Four vertical posts guide a lifting table, and each slides in one of these. Heights count from the machined top of the base plate.

- Base plate: 14.5 mm thick, bored 54 mm, with four M8 threads on a 70 mm circle.
- A flanged dry bush, 30 × 34 × 26 mm, is pressed in from above; its flange seats at 110 mm.
- The post's foot carries a washer, 42 mm across and 8 mm thick, with a screw head below. The washer's upper face travels from 0 to 80 mm, and must meet a solid stop at 82 mm that isn't the bush.
- A stalled lift pushes with 22 kN; take half of that on one stop.
- Side load at the bush: 500 N.
- Neighbours leave a radius of 45 mm round the axis.
- Keep dirt off the post's foot. 160 a year.

Everything here is round and concentric, so it is turned from C45 bar and blackened. A pilot just under 54 mm, 8 mm deep, centres it in the base. An 84 mm flange, 14 mm thick, takes four M8 screws and stays inside the 45 mm radius.

The lower body is bored to 44 mm, which gives the 42 mm washer 1 mm all round and encloses the post's foot. Above it a neck 28 mm long is bored to 34 mm for the bush.

The underside of that neck, at 82 mm, is the stop. The bush ends 4 mm higher, so the washer never touches it. With 11 kN on the ring between 34 and 42 mm, the pressure is 23 MPa, and each M8 screw takes 2.75 kN.

The model, in FreeCAD:

```python
"""Guide housing. The neck is H7 for the bush, and its underside is the table's upper stop."""

import math
import FreeCAD as App
import Part
from FreeCAD import Vector

MOTOR_ANGLES = (45, 135, 225, 315)
SLIP = 0.03
GUIDE_D = 30
HOUSING_D, HOUSING_H, HOUSING_PILOT, HOUSING_FLANGE, HOUSING_FLANGE_T, HOUSING_PCD = 54, 110, 8, 84, 14, 70
HOUSING_BORE, HOUSING_NECK = 44, 28  # the post's foot and its stop washer stay inside, out of the dirt
GUIDE_BUSH = (GUIDE_D, 34, 26, 42)  # bore, seat, length and flange
CLEAR = {3: 3.4, 4: 4.5, 5: 5.5, 6: 6.6, 8: 9, 10: 11, 12: 13.5}


def circle_of(d, angles):
    return [(d / 2 * math.cos(math.radians(a)), d / 2 * math.sin(math.radians(a))) for a in angles]


def turned(*points):
    """A round piece, from the (diameter, z) points of half its section, revolved about z."""
    section = [Vector(d / 2, 0, z) for d, z in points]
    face = Part.Face(Part.makePolygon(section + section[:1]))
    return face.revolve(Vector(0, 0, 0), Vector(0, 0, 1), 360)


HOUSING_BOLTS = circle_of(HOUSING_PCD, MOTOR_ANGLES)

pilot, seat, neck = HOUSING_D - SLIP, GUIDE_BUSH[1], HOUSING_H - HOUSING_NECK
housing = turned((HOUSING_BORE, 0.5 - HOUSING_PILOT), (HOUSING_BORE + 1, -HOUSING_PILOT), (pilot - 2, -HOUSING_PILOT), (pilot, 1 - HOUSING_PILOT), (pilot, 0), (HOUSING_FLANGE, 0),
                 (HOUSING_FLANGE, HOUSING_FLANGE_T), (HOUSING_D, HOUSING_FLANGE_T), (HOUSING_D, HOUSING_H - 1), (HOUSING_D - 2, HOUSING_H), (seat + 2, HOUSING_H), (seat, HOUSING_H - 1),
                 (seat, neck), (HOUSING_BORE, neck))
holes = [Part.makeCylinder(CLEAR[8] / 2, HOUSING_FLANGE_T + 2, Vector(x, y, -1)) for x, y in HOUSING_BOLTS]
housing = housing.cut(holes)

result = housing
Part.show(result)
```
